A small cylinder feeds the water lance toward the concrete. Its rod stands still, and this part holds the rod's end to the swinging plate that guides the lance.

Origin: the middle of the swing plate's lower edge, on its back face; x across, y toward the lance, z up. The plate is stainless, 120 wide and 12 thick. The rod is parallel to it at x = 72, y = 72. It is 16 mm thick, with a shoulder at z = 0 and an M12 end reaching down to z = -29. Its nut needs 15 mm. Relief valves limit the force to 5.2 kN, up or down. At full feed the lance slide comes down to z = 0 and must stop there.

The assembly swings about an axis 150 mm above the origin, over a hood 200 mm below that axis. The lance's collar, 54 wide, sweeps back to y = 96 at x = 0. Constant spray; 25 a year.

The rod stands 60 mm in front of the swing plate, so 5.2 kN bends this bracket with 312 N m where it leaves the plate. I use a flat 12 mm plate, welded under the whole 120 mm edge. That gives a mean of 108 MPa at the root. The end nearest the rod carries more, so I don't go thinner. Stainless 304 welds to the swing plate and needs no paint in the spray.

The rod's shoulder sits on top around a 12.5 mm hole, with the nut below: 12 mm of plate and 15 of nut fit on the 29 mm thread.

In outline it is full width at the root and tapers toward the rod. The sloping edge also keeps it over 25 mm from the lance's collar. The lower outer corner swings at a radius of 184 mm. The rod's threaded end, below the nut, swings lowest, at 195 mm: inside the 200 allowed, but with under 5 mm to spare.

Its top face lies at z = 0, so the slide stops on it without a separate stop. The slide runs only 0.1 mm off the swing plate's faces, so no fillet weld may stand in that corner. The swing plate's lower edge is bevelled from behind, welded through its full 12 mm and dressed flush all round.

The model, in build123d:

```python
"""Feed anchor. Takes the feed cylinder's rod, and stops the slide."""

from build123d import *

SWING_Y = 135
SWING_T = 12
SWING_W = 120
FEED_RAM_AT = (72, 207)
CUT = Mode.SUBTRACT


def outline(*points, r=0, mode=Mode.ADD):
    """Sketch feature: a polygon whose corners have the radius r, or their own third value."""
    with BuildSketch(mode=Mode.PRIVATE) as polygon:
        Polygon(*[p[:2] for p in points], align=None)
        for x, y, *own in points:
            if radius := (own or [r])[0]:
                fillet(polygon.vertices().sort_by_distance((x, y, 0))[0], radius)
    add(polygon.sketch, mode=mode)


def discs(d, *points, mode=Mode.ADD):
    with Locations(*points):
        Circle(d / 2, mode=mode)


def holes(d, *points):
    discs(d, *points, mode=CUT)


x, y = FEED_RAM_AT[0], FEED_RAM_AT[1] - SWING_Y
with BuildPart() as anchor:
    with BuildSketch():
        outline((-SWING_W / 2, 0), (x + 16, 0), (x + 16, y + 16, 14), (x - 24, y + 16, 14), (-SWING_W / 2, 28, 8))
        holes(12.5, (x, y))
    extrude(amount=-SWING_T)

result = anchor.part
```
